In each pole of a 2000 A circuit breaker, eight of these contact levers side by side carry the current. Each rocks 14° on an 8 mm pin, the datum; "front" faces the fixed contact.

- Pitch is 7.6 mm, with 1.5 mm spacers between.
- A silver-alloy tip, 6 mm wide, lies on the front from 17 to 55 mm up, its back 11.5 mm forward. Steady current enters 23 mm up; the arc burns 49 mm up.
- Three 6 mm copper ropes, side by side at 7 mm pitch, take the current away 19 mm below the pin.
- Two springs press 8 mm behind the pin, 13 and 21 mm up, with 40 and 56 N when closed.
- When open, the lever rests on a step 10 mm behind the pin, 12 to 19 mm down.
- Each carries 250 A steadily and 22 kA at a fault's first peak.
- Four poles, 3,000 breakers: 96,000 a year.

Resistance and heat decide the material: pure copper. At 96,000 a year a blanking tool pays, so the lever is one flat outline in 6 mm strip, with its seats and its stop on the edges.

- **Section:** the blade is 19.5 mm wide, so 250/(6 × 19.5) = 2.1 A/mm². Beside the 8.1 mm pivot hole 11.9 mm remains: 250/(6 × 11.9) = 3.5 A/mm², over a short length.
- **Contact force:** (40 × 13 + 56 × 21)/23 = 74 N at the main contact.
- **Pivot:** it lies between contact and ropes. In a fault the current loop pushes the heel and ropes away, which turns the tip onto its contact.
- **Tip's seat:** a ledge 0.8 mm high locates the tip's lower end for brazing.
- **Upper end:** it narrows to 11.5 mm, as only the arc's brief current flows there.
- **Heel:** 20 mm wide, just enough for three ropes. Its rear edge is the stop when open.

The model, in build123d:

```python
"""Finger. Its pin lies close under the main tip, so a fault's loop, pushing on heel and ropes, presses the tip on. The tip sits on a ledge."""

from build123d import *

FINGER_T = 6
FINGER_BACK = -8
FINGER_FACE = 11.5
FINGER_HUB = 10
FINGER_HEEL = -19
MAIN_TIP = 23
ARCING_TIP = 49
TIP_LENGTH = 12
FINGER_BORE = 8.1
TIP_LEDGE = 0.8
CUT = Mode.SUBTRACT


def uv(p):
    return (p.real, p.imag) if isinstance(p, (complex, int, float)) else tuple(p[:2])


def discs(d, *spots):
    with BuildSketch(mode=Mode.PRIVATE) as sketch:
        with Locations(*map(uv, spots or [0])):
            Circle(d / 2)
    return sketch.sketch


def outline(*corners):
    """A polygon; a corner's third number is its radius."""
    points = [uv(c) for c in corners]
    clockwise = sum(a[0] * b[1] - b[0] * a[1] for a, b in zip(points, points[1:] + points[:1])) < 0
    with BuildSketch(mode=Mode.PRIVATE) as sketch:
        Polygon(*(points[::-1] if clockwise else points), align=None)
        for corner in corners:
            if isinstance(corner, tuple) and len(corner) == 3:
                fillet(sketch.vertices().sort_by_distance((*corner[:2], 0))[0], corner[2])
    return sketch.sketch


def plate(thickness, shapes, *holes):
    """A flat piece on z = 0."""
    with BuildPart() as part:
        for shape in shapes:
            extrude(shape, thickness, dir=(0, 0, 1))
        for hole in holes:
            extrude(hole, thickness, dir=(0, 0, 1), mode=CUT)
    return part.part


top, seat, ledge = ARCING_TIP + TIP_LENGTH / 2 + 1, MAIN_TIP - TIP_LENGTH / 2, FINGER_FACE + TIP_LEDGE
shape = outline((-FINGER_HUB, FINGER_HEEL, 1), (FINGER_HUB, FINGER_HEEL, 1), (FINGER_HUB, 7, 6), (ledge, 13, 3), (ledge, seat), (FINGER_FACE, seat), (FINGER_FACE, top, 1), (0, top, 3),
                (FINGER_BACK, 40, 6), (FINGER_BACK, 8, 3), (-FINGER_HUB, 3, 6))

result = plate(FINGER_T, [shape], discs(FINGER_BORE))
```
